One fixed wall panel of an outdoor electrical housing needs its weather face. It is glued to a foam core and framed by aluminium edging. One per housing, 200 housings a year.

Datum: the panel's left edge and mid-height, seen from outside. The panel is 1,715 mm wide and 2,000 mm high. The edging's inner walls stand 27 mm inside each edge, and its 2 mm front lip covers the outer 45 mm.

The lip is held to this face by 4 mm blind rivets. On the upright sides they are 38 mm from the edge, at heights -945, -40 and 945. On the top and bottom they are 60 mm from each side edge, at heights ±962.

It faces rain, sun and 0.7 kPa of wind for decades, and it is what the public sees.

Glued to its core, the face can't buckle or drum, so 0.6 mm is enough and keeps the panel light. Zinc under a polyester coat gives it two lines of defence against rust, and the edging's lip covers the cut edges.

The sheet is 1,660 x 1,945 mm, 0.5 mm short of the edging's wall all round. The ten rivet holes are 4.2 mm, and each centre lies 10.5 mm from the nearest edge, about two and a half rivet diameters, so a rivet won't tear out. They are cut with the outline, which makes the skin the template for squaring the frame.

The row at -40 isn't at mid-height, so the sheet has a top and a bottom. Both of its sides exceed 1,500 mm, so wide sheet has to be ordered for it.

CAD program (build123d, mm):

```python
"""LV wall skin."""

from collections import namedtuple
from build123d import *

def span(size, middle=0):
    return middle - size / 2, middle + size / 2


def row(count, pitch, middle=0):
    return [middle + (k - (count - 1) / 2) * pitch for k in range(count)]


def grid(us, vs):
    return [(u, v) for u in us for v in vs]


SIDES = (-1, 1)
THROUGH = 6000  # longer than any piece
TAPPING_CLEAR = 6
RIVET_HOLE = 4.2
PLAY = 0.5  # between the sheet's edge and the edging's wall
LENGTH = 4600
DEPTH = 2400
POST_XS = (-470, 985)
POST_SHOWN, CORNER_SHOWN, LAP = 60, 85, 20
LEAF_H, LEAF_Z = 2000, 1100
EDGE_W = 45
EDGE_T = 2
BEAD_W = 27
PANEL_T = 50
SKIN_T = 0.6
MEETING_SHOWN = 15
LOCK_IN, LOCK_Z = 105, -40
RIVET_IN, RAIL_RIVET_IN, STILE_RIVET_ZS = 38, 60, (*span(1890), LOCK_Z)
LOUVRE_W = 405
LOUVRE_H = 240
LOUVRE_Z = -700
LOUVRE_RIM = 37
Leaf = namedtuple("Leaf", "kind width louvre sign", defaults=(False, None))
LEAVES = {
    "LV left": Leaf("passive", 750),
    "LV right": Leaf("active", 965, True, "Room plate"),
    "TR left": Leaf("passive", 525, True, "Room plate"),
    "TR right": Leaf("active", 870, True, "Warning plate"),
    "MV wall": Leaf("fixed", 1200),
    "MV left": Leaf("passive", DEPTH / 2 - CORNER_SHOWN, False, "Room plate"),
    "MV right": Leaf("active", DEPTH / 2 - CORNER_SHOWN, False, "Warning plate"),
    "LV wall": Leaf("fixed", LENGTH / 2 - CORNER_SHOWN + POST_XS[0] - POST_SHOWN / 2),
    "TR wall": Leaf("fixed", POST_XS[1] - POST_XS[0] - POST_SHOWN),
    "End wall": Leaf("fixed", DEPTH - 2 * CORNER_SHOWN),
}
HINGE_ZS = row(3, 750)
EDGE_SCREW_IN = 48
HINGE_SCREW_ZS = span(28)
STRAP_Z = 830
CLEAT_ZS = span(1200)
STAY_DOOR = (160, 80)
STAY_Z = 172
STAY_T = 4
BRACKET_RIVETS = grid(span(30), [15])
SHOOT_IN = 70
SHOOT_Z = 865
SHOOT_RIVETS = [(-17, -45), (17, 45)]
CYLINDER_Z = -42
CYLINDER_HOLE = 24
SPINDLE_HOLE = 20
LOCK_SCREWS = [(-27, 83.5), (27, -83.5)]
GUIDE_Z = 968
GUIDE_SCREWS = grid(span(32), [18])
X, Y, Z = Vector(1, 0, 0), Vector(0, 1, 0), Vector(0, 0, 1)
ACROSS = {"X": (Plane.YZ, X), "Y": (Plane.XZ, Y), "Z": (Plane.XY, Z)}
CENTRE = [(0, 0)]


def pattern(sketch, points):
    return Sketch([Pos(*point) * sketch.face() for point in points])


def circles(points, d):
    with BuildSketch(mode=Mode.PRIVATE) as sketch:
        Circle(d / 2)
    return pattern(sketch, points)


def rectangles(points, width, height, radius=0):
    with BuildSketch(mode=Mode.PRIVATE) as sketch:
        RectangleRounded(width, height, radius) if radius else Rectangle(width, height)
    return pattern(sketch, points)


def pad(axis, sketch, start, end, mode=Mode.ADD):
    """Extrudes a sketch along an axis. Its coordinates are (y, z) for X, (x, z) for Y and (x, y) for Z."""
    plane, way = ACROSS[axis]
    extrude(Pos(way * min(start, end)) * (plane * sketch), amount=abs(end - start), dir=way, mode=mode)


def pocket(axis, sketch, start=-THROUGH, end=THROUGH):
    pad(axis, sketch, start, end, Mode.SUBTRACT)


def drill(axis, points, d, start=-THROUGH, end=THROUGH):
    pocket(axis, circles(points, d), start, end)


def block(xs, ys, zs, mode=Mode.ADD):
    with Locations((min(xs), min(ys), min(zs))):
        Box(*(abs(b - a) for a, b in (xs, ys, zs)), align=Align.MIN, mode=mode)


def green_middle(leaf):
    return (EDGE_W + leaf.width - (MEETING_SHOWN if leaf.kind == "passive" else EDGE_W)) / 2


def rail_rivet_xs(leaf):
    return RAIL_RIVET_IN, 2 * green_middle(leaf) - RAIL_RIVET_IN


def edging_rivets(leaf):
    stiles = grid((RIVET_IN, 2 * green_middle(leaf) - RIVET_IN), STILE_RIVET_ZS)
    return stiles + grid(rail_rivet_xs(leaf), span(LEAF_H - 2 * RIVET_IN))


def lining_fittings(leaf):
    """What is riveted to a leaf's inner skin: piece, x, z, 1 if upright or -1 if upside down, and its rivets."""
    stay_z = STAY_Z + STAY_T + PLAY - LEAF_Z
    fittings = {"fixed": [],
                "passive": [("Stay bracket", STAY_DOOR[0], stay_z, 1), *[("Shoot bolt case", leaf.width - SHOOT_IN, s * SHOOT_Z, s) for s in SIDES]],
                "active": [("Stay bracket", leaf.width - STAY_DOOR[0], stay_z, 1)]}
    return [(piece, x, z, up, [(x + up * dx, z + up * dz) for dx, dz in (SHOOT_RIVETS if piece == "Shoot bolt case" else BRACKET_RIVETS)])
            for piece, x, z, up in fittings[leaf.kind]]


def guide_screws():
    return [(LOCK_IN + dx, side * (GUIDE_Z - dz)) for side in SIDES for dx, dz in GUIDE_SCREWS]


def louvre_opening(layer):
    play, corner = (5, 7) if layer == "core" else (0.6, 0)
    return rectangles(CENTRE, *[size - 2 * (LOUVRE_RIM - EDGE_T) + play for size in (LOUVRE_W, LOUVRE_H)], corner)


def hinge_screw_zs():
    return [z + dz for z, dz in grid(HINGE_ZS, HINGE_SCREW_ZS)]


name = "LV wall"
layer = "skin"

leaf = LEAVES[name]
right = leaf.width + LAP - EDGE_T if leaf.kind == "passive" else leaf.width - BEAD_W
with BuildPart() as p:
    block((BEAD_W + PLAY, right - PLAY), span(LEAF_H - 2 * (BEAD_W + PLAY)), (0, PANEL_T - 2 * SKIN_T if layer == "core" else SKIN_T))
    if leaf.louvre:
        pocket("Z", Pos(green_middle(leaf), LOUVRE_Z) * louvre_opening(layer))
    if leaf.kind == "active":
        drill("Z", [(LOCK_IN, LOCK_Z)], SPINDLE_HOLE)
        drill("Z", [(LOCK_IN, LOCK_Z + CYLINDER_Z)], CYLINDER_HOLE)
        drill("Z", [(LOCK_IN + x, LOCK_Z + z) for x, z in LOCK_SCREWS], TAPPING_CLEAR)
    if layer == "skin":
        drill("Z", edging_rivets(leaf), RIVET_HOLE)
    if layer == "lining":
        for *_, rivets in lining_fittings(leaf):
            drill("Z", rivets, RIVET_HOLE)
    if layer != "skin":
        xs = {"passive": [EDGE_SCREW_IN], "active": [leaf.width - EDGE_SCREW_IN], "fixed": [EDGE_SCREW_IN, leaf.width - EDGE_SCREW_IN]}
        drill("Z", grid(xs[leaf.kind], CLEAT_ZS if leaf.kind == "fixed" else [*hinge_screw_zs(), STRAP_Z]), TAPPING_CLEAR)
        if leaf.kind == "active":
            drill("Z", guide_screws(), TAPPING_CLEAR)

result = p.part
```
